- Job: one of the two beams that carry a bench welding positioner and bolt it down.
- Datum: middle of the foot's length and width.
- On top, a 4 mm steel side plate stands on edge. It runs lengthwise from -86 to +98 mm, 6 to 10 mm off the centreline, with 25 mm flanges at both ends turned back across the foot.
- Below, two 6 mm steel pads, 60 mm wide, sit at ±171 mm. Each has an 11 mm hole at ±189 mm for an M8 or M10 bench bolt, tightened from above.
- Loads: about 2 kN down, or 250 N m pitching along the foot.
- Room: 460 mm long, 90 mm wide.
- Indoors, with weld spatter. Too long for the shop's tumbler.
- 2,000 a year.

The foot must resist bending along its length and still let a spanner reach the bolts near its ends. Square tube, 60 x 60 x 3 mm in S355, does the first easily: 250 N m over a section modulus of 12,000 mm³ is 21 MPa. Its flat top takes the side plate and both flanges for welding.

The tube is 410 mm long at the bottom and cut at 45 degrees at both ends, so the top is 290 mm long. The bolt holes at ±189 mm then lie in the bottom wall only, with open space above for washer, head and tool. A square end would bury them inside the tube.

Two saw cuts and two drilled 11 mm holes make the part. The sawn edges are broken by 0.2 mm by hand, since the foot cannot be tumbled.

The model, in CadQuery:

```python
"""Foot."""

import cadquery as cq

FOOT = 60
FOOT_WALL = 3
FOOT_R = 4
FOOT_L = 410
ANCHOR_D, ANCHOR_Y = 11, 189
EDGE_BREAK = 0.2  # the foot is too long to tumble: its sawn edges are dressed by hand

bore = (
    cq.Workplane("XY")
    .box(FOOT - 2 * FOOT_WALL, FOOT_L, FOOT - 2 * FOOT_WALL)
    .edges("|Y")
    .fillet(FOOT_R - FOOT_WALL)
)
mitre = (
    cq.Workplane("YZ")
    .polyline([
        (-FOOT_L / 2, -FOOT / 2),
        (FOOT_L / 2, -FOOT / 2),
        (FOOT_L / 2 - FOOT, FOOT / 2),
        (-FOOT_L / 2 + FOOT, FOOT / 2),
    ])
    .close()
    .extrude(FOOT, both=True)
)
anchors = (
    cq.Workplane("XY")
    .pushPoints([(0, -ANCHOR_Y), (0, ANCHOR_Y)])
    .circle(ANCHOR_D / 2)
    .extrude(FOOT, both=True)
)

result = (
    cq.Workplane("XY")
    .box(FOOT, FOOT_L, FOOT)
    .edges("|Y")
    .fillet(FOOT_R)
    .cut(bore)
    .intersect(mitre)
    .faces("<Y or >Y")
    .edges()
    .fillet(EDGE_BREAK)
    .cut(anchors)
)
```
